- Carries a fan that runs day and night, so that a fitter can draw it out forwards; when home, it also closes the fan hood's mouth.
- Sizes in mm from the fan's axis and the top of the deck it slides on.
- Fan: 119 square, 25 thick, 0.33 kg, blowing down; M4 fixings on a 105 square.
- Deck opening: 116 round, cut to 104 across.
- Hood mouth: 122.4 wide inside, centred, its edge 67 in front of the axis. Its top lip spans heights 27.5 to 34.7. A foam seal works in a 4 gap before it.
- Fixing points for 3.5 screws: 71.8 left and 70.2 right, height 9, on a face 71 in front.
- A panel in front hangs on two M4 screws at 38.8 left and 41.2 right, height 9. Only its front is reachable.
- Back plate: 66.8 behind the axis.
- Yearly need: 3,000.

One folded sheet does both jobs: the floor carries the fan and the upright front shuts the mouth. I use 1 mm galvanised DX51D, laser-cut and folded once.

The floor is 119 mm wide, like the fan, which leaves 1.7 mm each side in the hood. With 1 mm of floor under it, the fan's top is at 26 mm and passes 1.5 mm under the lip. The floor ends 61.5 mm behind the axis, just past the fan and 5 mm short of the back plate. Its opening repeats the deck's.

Four 4 mm holes take clinched studs, so the fan's nuts go on from above, on the bench.

The front widens to 154 mm to reach both fixing points and rises to 37.7 mm, 3 mm above the lip, so the foam has backing up to its top edge. Its screw holes are 4.5 mm. Two 5.4 mm holes hold clinch nuts for the panel in front, because nobody can hold a loose nut behind this sheet.

The model, in OpenSCAD:

```openscad
// Fan drawer, drawn where it sits in the whole unit: the fan's axis is at x = 61.8, y = -68,
// the deck's top is at z = 181, and the front faces -y.

$fn = 192;

SHEET = 1;
M4_HOLE = 4.5;
CLINCH_SHANK = 5.4;  // M4
SIDES = [-1, 1];
COLD_X = 63;
DUCT_LEFT = 1;
DUCT_Y = -60;
DUCT_FOOT = 243;
DECK_Z = 180;
BOX_Y = -139;
HOOD_LEFT = DUCT_LEFT - SHEET - 0.4;
HOOD_RIGHT = 124;
HOOD_Y = BOX_Y + 4;
HOOD_SLOPE = 20;
HOOD_KNEE = DUCT_FOOT - (DUCT_Y - HOOD_Y) * tan(HOOD_SLOPE);
INNER_FAN = [119, 25, 105, 116];
FAN_SEAT = [(HOOD_LEFT + HOOD_RIGHT) / 2, -68, DECK_Z + 2 * SHEET];
FRONT_SCREWS = [for (s = SIDES) [COLD_X + s * 40, DECK_Z + 10]];
DRAWER_SCREWS = [for (x = [-10, 132]) [x, DECK_Z + 10]];
EVAPORATOR = [6, 110];
DRAWER_X = [FAN_SEAT.x - INNER_FAN[0] / 2, FAN_SEAT.x + INNER_FAN[0] / 2];

front = BOX_Y - SHEET;
floor_z = DECK_Z + SHEET;
top = HOOD_KNEE + 3;
back = FAN_SEAT.y + INNER_FAN[0] / 2 + 2;
eps = 0.1;

function arc(centre, r, a0, a1, steps = 24) =
    [for (i = [0:steps]) let (a = a0 + (a1 - a0) * i / steps)
        centre + r * [cos(a), sin(a)]];

// A folded strip: the front and the floor, with an inner bend radius of one sheet.
module folded_sheet() {
    bend = [front + 2 * SHEET, floor_z + 2 * SHEET];
    translate([DRAWER_X[0], 0, 0])
        rotate([90, 0, 90])
            linear_extrude(DRAWER_X[1] - DRAWER_X[0])
                polygon(concat(
                    [[front, top]],
                    arc(bend, 2 * SHEET, 180, 270),
                    [[back, floor_z], [back, floor_z + SHEET]],
                    arc(bend, SHEET, 270, 180),
                    [[front + SHEET, top]]
                ));
}

// The front's flat piece of sheet, with ears for the drawer screws.
module front_plate() {
    x0 = DRAWER_SCREWS[0].x - 6;
    x1 = DRAWER_SCREWS[1].x + 6;
    z0 = floor_z + 3 * SHEET;
    translate([x0, front, z0])
        cube([x1 - x0, SHEET, top - z0]);
}

// The fan's opening, round but cut to 104 across, like the deck's.
module fan_throat() {
    translate([FAN_SEAT.x, FAN_SEAT.y, DECK_Z])
        linear_extrude(2 * SHEET + eps)
            intersection() {
                circle(d = INNER_FAN[3]);
                square([EVAPORATOR[1] - 6, INNER_FAN[0]], center = true);
            }
}

module front_holes(places, d) {
    for (p = places)
        translate([p.x, BOX_Y + eps, p.y])
            rotate([90, 0, 0])
                cylinder(d = d, h = SHEET + 2 * eps);
}

difference() {
    union() {
        folded_sheet();
        front_plate();
    }
    fan_throat();
    for (s = SIDES, t = SIDES)
        translate([FAN_SEAT.x + s * INNER_FAN[2] / 2, FAN_SEAT.y + t * INNER_FAN[2] / 2, floor_z - eps])
            cylinder(r = 2, h = SHEET + 2 * eps);
    front_holes(DRAWER_SCREWS, M4_HOLE);
    front_holes(FRONT_SCREWS, CLINCH_SHANK);
}
```
